- Turning output of a motor joint: takes toy-brick pins and houses a cable port.
- Datum: top of the rotor hub, 34.5 mm across, on the axis, z up.
- Pins: 4.9 mm holes, counterbores 6.2 x 0.8 mm, 8 mm grid, 7.8 mm deep.
- Hub: pilot 8 x 0.7 mm with a 6 mm bore; two 4 mm holes, 2.4 mm deep, on a 23 mm circle at 120° and 240°; M2 threads on a 12 mm circle at 0°, 120° and 240°.
- Port: 10 x 4.6 x 7.6 mm, mouth x 19.1, on a board with its top at z 2.3. Board: 0.8 mm thick, x 9.2 to radius 17.3, 21 mm wide, holes (12.4, ±8.2).
- Four 0.4 mm leads come out of the hub's bore at 45°, in a groove 3 mm wide that cuts through the pilot and 1 mm into the hub, and need a loop of 3.6 mm radius. Their socket is under the board, mouth at (12.8, 0.4).
- Loads: 0.04 N m; 0.14 N m tilting; 20 N pull on any pin.
- Room: 45 mm circle. 100 a year.

With pockets below, a window in the side and no mould to pay for, this is a resin print. The output face is up, so supports mark only the hidden side.

The disc is 39.5 mm across and 8 mm thick. Its underside is recessed 0.2 mm over the hub, which leaves the pins their 7.8 mm. Five pin holes stand in a row, and four more beside its ends break out through the rim.

Two 3.8 mm pegs take the torque; one alone would bear only 0.04 N m / 11.5 mm = 3.5 N. As the hub has only two holes for them, the flange fits one way round. One screw seat has a 3.1 mm hole for a bonded brass sleeve, so that the resin isn't squeezed. The other two stay open as spares.

The port's pocket runs 1.3 mm further back than the port needs. The board goes in there and then slides outward, which brings the port into its window. A channel 1.9 mm deep leads the wires to a round pocket for their loop.

CAD program (build123d, mm):

```python
"""Output flange. Here z = 0 is the underside of its rim, 0.2 below the top of the hub."""

import math
from build123d import *

GRID = 8
PIN_D = 4.9
PIN_SINK_D, PIN_SINK = 6.2, 0.8
PLAY = 0.1  # a side, where a printed piece locates another
CLOSE = 0.05  # a side, where it takes a bonded sleeve
FLOAT = 0.2  # a side, where it only clears another
LEAD_IN = 0.3
PT_PILOT = 1.5
BOARD_SCREW_L = 5
PT_SPARE = 0.6  # pilot hole beyond the tip
MOTOR_Z, MOTOR_D, MOTOR_H = 11.8, 34.5, 14.4
EDGE = 0.2  # chamfer at the mouth of the pilot's seat
M2_CLEAR = 2.2
SLEEVE_D = 3  # the one M2 screw is tightened to 0.1 N m on a brass sleeve, bonded flush in the print, so that no resin bears its 250 N
PILOT_D = 8
HUB_PCD, HUB_SCREW_ANGLES = 12, (0, 120, 240)
PEG_PCD, PEG_HOLE_D, PEG_H, PEG_ANGLES = 23, 4, 2, (120, 240)  # the hub has just these two holes, so the flange seats one way only
WAY_ANGLE = 45
WAY_W = 3
FLANGE_Z, FLANGE_D, FLANGE_H, FLANGE_EDGE = 26, 39.5, 8, 0.3
FLANGE_FLATS = 38.2  # across the ends of the row of pin holes
RECESS = MOTOR_Z + MOTOR_H - FLANGE_Z  # its seat on the rotor
UNDER_SINK = RECESS + PIN_SINK  # leaves every pin hole a land of 6.2
RIM_SLOT_W, RIM_SLOT_R = 2.3, 15.3
SEAT_SINK_D, OPEN_SINK, SINK_THROAT = 3.8, 2.8, 2.6  # two of the three screw seats stand open, and break into the pin holes beside them
FLANGE_HEAD_H = 0.8
BRIDGE_R = 18.7  # inside of the strip under the upper port
PORT_SLIDE = 1.3  # the port board goes in this far back, and slides out into the window
TAIL_ROOM = (2.8, 12.4, 2.7)  # over the port's tails and the capacitor
CHANNEL_TOP, CHANNEL_END, LOOP_ROOM_D = 2.1, 9, 9.4  # for the upper leads and their loop
PORT_W = 10
PORT_H = 4.6
PORT_L = 7.6
PORT_TAIL = 1.6
UPPER_PORT_X = 19.1
UPPER_SOCKET_X = 12.8
UPPER_LOOP_R, UPPER_LOOP_Y = 3.6, 7.6  # the upper loop lets the flange lift 20, or stand on its rim beside the plug
UPPER_LOOP = (UPPER_SOCKET_X - UPPER_LOOP_R, UPPER_LOOP_Y)
BOARD_GAP = 0.2
BOARD_R = 0.6
PORT_BOARD_Z, PORT_BOARD_T = 1.7, 0.8
PORT_BOARD_TOP = PORT_BOARD_Z + PORT_BOARD_T
PORT_BOARD_BACK, PORT_BOARD_W, PORT_BOARD_R = 9.2, 21, 17.3
PORT_SCREWS = [(12.4, side * 8.2) for side in (-1, 1)]
LOW = (Align.CENTER, Align.CENTER, Align.MIN)
FROM_X = (Align.MIN, Align.CENTER)


def polar(radius, angle):
    return radius * math.cos(math.radians(angle)), radius * math.sin(math.radians(angle))


def level(z):
    return Plane.XY.offset(z)


HUB_SCREWS = [polar(HUB_PCD / 2, a) for a in HUB_SCREW_ANGLES]
PEGS = [polar(PEG_PCD / 2, a) for a in PEG_ANGLES]


def turned(*corners):
    """Half section of a turned piece, from corners (diameter, height) or (diameter, height, chamfer)."""
    with BuildSketch() as section:
        Polygon(*[(c[0] / 2, c[1]) for c in corners], align=None)
        for d, z, size in (c for c in corners if len(c) == 3):
            chamfer(section.vertices().sort_by_distance((d / 2, z, 0))[0], size)
    return Plane.XZ * section.sketch


def port_board_plan(gap=0, back=0):
    with BuildSketch() as plan:
        with Locations((PORT_BOARD_BACK - back, 0)):
            Rectangle(PORT_BOARD_R, PORT_BOARD_W + 2 * gap, align=FROM_X)
        Circle(PORT_BOARD_R + gap, mode=Mode.INTERSECT)
        fillet([v for v in plan.vertices() if abs(v.Y) > 1], BOARD_R)
    return plan.sketch


def inner_sinks():
    """Plan of the counterbores of the flange's three inner pin holes."""
    with BuildSketch() as plan:
        with GridLocations(GRID, GRID, 1, 3):
            Circle(PIN_SINK_D / 2)
    return plan.sketch


def rim_sinks():
    """Plan of the six counterbores that run out through the flange's rim."""
    with BuildSketch() as plan:
        with GridLocations(GRID, 5 * GRID, 3, 2):
            SlotCenterToCenter(GRID, PIN_SINK_D, rotation=90)
    return plan.sketch


def lead_way(length):
    """Plan of the way that the four leads take out of the hub's bore."""
    with BuildSketch() as plan:
        with Locations(polar(length / 2, WAY_ANGLE)):
            SlotCenterToCenter(length, WAY_W, rotation=WAY_ANGLE)
    return plan.sketch


recess_d, window_w = MOTOR_D + 2 * FLOAT, PORT_W + 2 * PLAY
port_back = UPPER_PORT_X - PORT_L - PORT_SLIDE - PLAY
with BuildPart() as flange:
    revolve(turned((0, RECESS), (recess_d, RECESS), (recess_d, 0), (FLANGE_D, 0), (FLANGE_D, FLANGE_H), (0, FLANGE_H)), Axis.Z)
    Box(2 * FLANGE_D, FLANGE_FLATS, FLANGE_H, align=LOW, mode=Mode.INTERSECT)
    with Locations((UPPER_PORT_X, 0, PORT_BOARD_TOP)):
        Box(FLANGE_D, FLANGE_D, FLANGE_H, align=(*FROM_X, Align.MIN), mode=Mode.SUBTRACT)  # the roof ends flush with the port
    fillet(flange.edges().group_by(Axis.Z)[-1], FLANGE_EDGE)
    # Two pegs take the torque from the rotor hub
    with Locations(*[(x, y, RECESS - PEG_H) for x, y in PEGS]):
        Cylinder(PEG_HOLE_D / 2 - PLAY, PEG_H, align=LOW)
    chamfer(flange.edges().group_by(Axis.Z)[0], LEAD_IN)
    # Seat for the hub's pilot
    revolve(turned((0, RECESS), (PILOT_D + 2 * (PLAY + EDGE), RECESS), (PILOT_D + 2 * PLAY, RECESS + EDGE), (PILOT_D + 2 * PLAY, UNDER_SINK), (0, UNDER_SINK)), Axis.Z, mode=Mode.SUBTRACT)
    # Pin holes and the slot in the rim
    with BuildSketch():
        with GridLocations(GRID, GRID, 1, 5):
            Circle(PIN_D / 2)
        with GridLocations(2 * GRID, 4 * GRID, 2, 2):
            Circle(PIN_D / 2)
        with Locations((-FLANGE_D / 2, 0)):
            SlotOverall(FLANGE_D - 2 * RIM_SLOT_R, RIM_SLOT_W)
    extrude(amount=FLANGE_H, mode=Mode.SUBTRACT)
    for sinks in (inner_sinks(), rim_sinks()):
        extrude(sinks, amount=UNDER_SINK, mode=Mode.SUBTRACT)
        extrude(level(FLANGE_H) * sinks, amount=-PIN_SINK, mode=Mode.SUBTRACT)
    # Three screw seats on the rotor hub's circle; the first takes a sleeve, whose foot stands free
    with Locations((*HUB_SCREWS[0], FLANGE_H)):
        CounterBoreHole(SLEEVE_D / 2 + CLOSE, SEAT_SINK_D / 2, FLANGE_HEAD_H)
    with Locations(*[(*spot, FLANGE_H) for spot in HUB_SCREWS[1:]]):
        CounterBoreHole(M2_CLEAR / 2, SEAT_SINK_D / 2, OPEN_SINK)
    with Locations(HUB_SCREWS[0]):
        Box(HUB_PCD / 2, SEAT_SINK_D, UNDER_SINK, align=LOW, mode=Mode.SUBTRACT)
        Box(HUB_PCD / 2, SEAT_SINK_D, PORT_BOARD_TOP, align=(*FROM_X, Align.MIN), mode=Mode.SUBTRACT)
    with BuildSketch(level(FLANGE_H)):
        for x, y in HUB_SCREWS[1:]:
            with Locations(Location((x, y), math.degrees(math.atan2(math.copysign(GRID, y) - y, -x)))):
                Rectangle(SEAT_SINK_D, SINK_THROAT, align=FROM_X)
    extrude(amount=-OPEN_SINK, mode=Mode.SUBTRACT)
    # Pockets for the port board and the port, and the port's window
    extrude(port_board_plan(BOARD_GAP, PORT_SLIDE + PLAY), amount=PORT_BOARD_TOP, mode=Mode.SUBTRACT)
    with BuildSketch():
        with Locations((port_back, 0)):
            Rectangle(FLANGE_D, window_w, align=FROM_X)
        Circle(BRIDGE_R, mode=Mode.INTERSECT)
    extrude(amount=PORT_BOARD_TOP, mode=Mode.SUBTRACT)
    with Locations((port_back, 0, PORT_BOARD_TOP - PLAY)):
        Box(FLANGE_D / 2, window_w, PORT_H + 2 * PLAY, align=(*FROM_X, Align.MIN), mode=Mode.SUBTRACT)
    with Locations((port_back - PORT_TAIL - PLAY, 0, PORT_BOARD_TOP - PLAY)):
        Box(*TAIL_ROOM, align=(*FROM_X, Align.MIN), mode=Mode.SUBTRACT)
    with Locations(*[(x, y, PORT_BOARD_TOP) for x, y in PORT_SCREWS]):
        Cylinder(PT_PILOT / 2, BOARD_SCREW_L - PORT_BOARD_T + PT_SPARE, align=LOW, mode=Mode.SUBTRACT)
        Cone(PT_PILOT / 2 + LEAD_IN, PT_PILOT / 2, LEAD_IN, align=LOW, mode=Mode.SUBTRACT)
    # Channel for the four leads, and room for their loop
    with BuildSketch():
        add(lead_way(CHANNEL_END))
        with Locations(UPPER_LOOP):
            Circle(LOOP_ROOM_D / 2)
    extrude(amount=CHANNEL_TOP, mode=Mode.SUBTRACT)

result = flange.part
```
